A vacuum gauge on a sputtering chamber needs a barrier in its inlet that lets gas in but catches stray metal and keeps plasma off the electrodes. Taking the port's sealing face as zero, the bore is 15 mm wide up to a ledge at 10 mm, where it narrows to 13.5 mm. A groove round the bore is centred at 4 mm; it is 2.1 mm wide at its mouth, 0.6 mm deep, with 35 degree flanks. The first 2.5 mm from the face belong to a seal ring and must stay empty.

It must hold in any position, and come out with tweezers when coated, with no loose fasteners. Expect bakes at 130 C and nothing that outgasses. 2,000 a year, plus spares.

With no fasteners allowed, the barrier has to be its own spring. I laser-cut it from 0.2 mm 301 spring strip and form three legs on it.

The 14.5 mm disc drops into the 15 mm bore and rests on the ledge. It has 31 holes of 1.4 mm, 48 mm² in all, against a 143 mm² opening. With the gaps round the legs, more than half of the straight path is still covered. The webs are at least 0.5 mm, over twice the thickness.

The legs are 2 mm wide with 6 mm of straight length, bent 75 degrees toward the port. Their tips press on the groove's flank nearer the port, which pushes the disc onto its ledge. They end about 3.4 mm from the sealing face, clear of the seal ring. Going in, a tip's corners spring back about 0.4 mm: 3 x 193,000 x 0.2 x 0.38 / (2 x 6²) = 610 MPa, which hard-rolled strip takes elastically. The pull-out force is to be tested.

The model, in build123d:

```python
"""Baffle. A pierced disc, snapped into the bore: its legs press on the groove's flank nearer the port, and so hold it against the ledge.

z = 0 is the disc's face on the ledge, 10 mm from the port's sealing face; +z runs toward the port.
"""

from math import cos, radians, sin
from build123d import *

BAFFLE_D = 14.5
BAFFLE_T = 0.2
BAFFLE_HOLE = 1.4
BAFFLE_RINGS = [(0, 1, 0), (2, 6, 0), (3.9, 12, 15), *[(5.8, 3, a) for a in range(30, 91, 20)]]  # radius, holes, start
LEGS, LEG_ROOT, LEG_W, LEG_L, LEG_R, LEG_ANGLE, LEG_RELIEF = 3, 5.3, 2, 6, 0.8, 75, 0.5  # the baffle's spring legs


def on_circle(radius, count, start=0):
    return [(radius * cos(a), radius * sin(a)) for a in (radians(start + 360 * k / count) for k in range(count))]


def baffle_disc():
    with BuildSketch(mode=Mode.PRIVATE) as disc:
        Circle(BAFFLE_D / 2)
        with Locations(*[at for ring in BAFFLE_RINGS for at in on_circle(*ring)]):
            Circle(BAFFLE_HOLE / 2, mode=Mode.SUBTRACT)
        with PolarLocations(LEG_ROOT - BAFFLE_T, LEGS):
            Rectangle(LEG_L, LEG_W + 2 * LEG_RELIEF, align=(Align.MIN, Align.CENTER), mode=Mode.SUBTRACT)
            Rectangle(BAFFLE_T, LEG_W, align=(Align.MIN, Align.CENTER))
    return disc.sketch


with BuildPart() as leg:
    with BuildSketch(Plane.XZ):
        with BuildLine():
            bend = JernArc((LEG_ROOT, BAFFLE_T / 2), (1, 0), LEG_R + BAFFLE_T / 2, LEG_ANGLE)
            PolarLine(bend @ 1, LEG_L, LEG_ANGLE)
        trace(line_width=BAFFLE_T)
    extrude(amount=LEG_W / 2, both=True)
with BuildPart() as baffle:
    with BuildSketch():
        add(baffle_disc())
    extrude(amount=BAFFLE_T)
    with PolarLocations(0, LEGS):
        add(leg.part)

result = baffle.part
```
